What keeps a main wheel on its axle is this part. It goes on the outer end, and comes off whenever a wheel is changed.

Datum: the outer face of the wheel's outer bearing, a sealed 6001 (12 x 28 x 8, with an inner ring 17.1 across). The hub's face is level with it and turns with the outer ring. The 12 mm axle ends 0.3 mm inside the datum and is tapped M4. The wheel's rim stands 3 mm outside the datum, and the part should not stick out past it.

The axle and the inner ring stand still. In a crabbed landing the wheel may pull outward with 1 kN. Grit and rain come off the strip. Two wheels per aircraft make 80 a year.

The part must press on the inner ring and touch nothing that turns. I turn it from 6061 bar in one chucking and part it off.

A boss 16 mm across and 0.8 high bears on the inner ring, inside its 17.1 mm. Beyond the boss the disc runs out to 28 mm, so it shields the bearing's seal from grit with a 0.8 mm gap.

One M4 screw through a 4.5 mm hole holds it. Because the axle ends 0.3 short, the screw clamps the ring and does not bottom on the axle.

The total thickness is 2.5, inside the rim's 3. With 1 kN on the boss, about 3.2 mm outside the screw head's edge, the disc bends to roughly 130 MPa. 6061-T6 takes that.

The part in OpenSCAD (millimetres):

```openscad
// Hub cap.

$fn = 96;

m4_clearance = 4.5;  // hole for the screw
hub_cap = [28, 2.5];  // diameter, thickness
stub_shoulder = 16;

module hub_cap_profile() {
    diameter = hub_cap[0];
    thickness = hub_cap[1];
    polygon([
        [m4_clearance / 2, 0],
        [stub_shoulder / 2, 0],
        [stub_shoulder / 2, 0.8],
        [diameter / 2, 0.8],
        [diameter / 2, thickness],
        [m4_clearance / 2, thickness]
    ]);
}

rotate_extrude() hub_cap_profile();
```
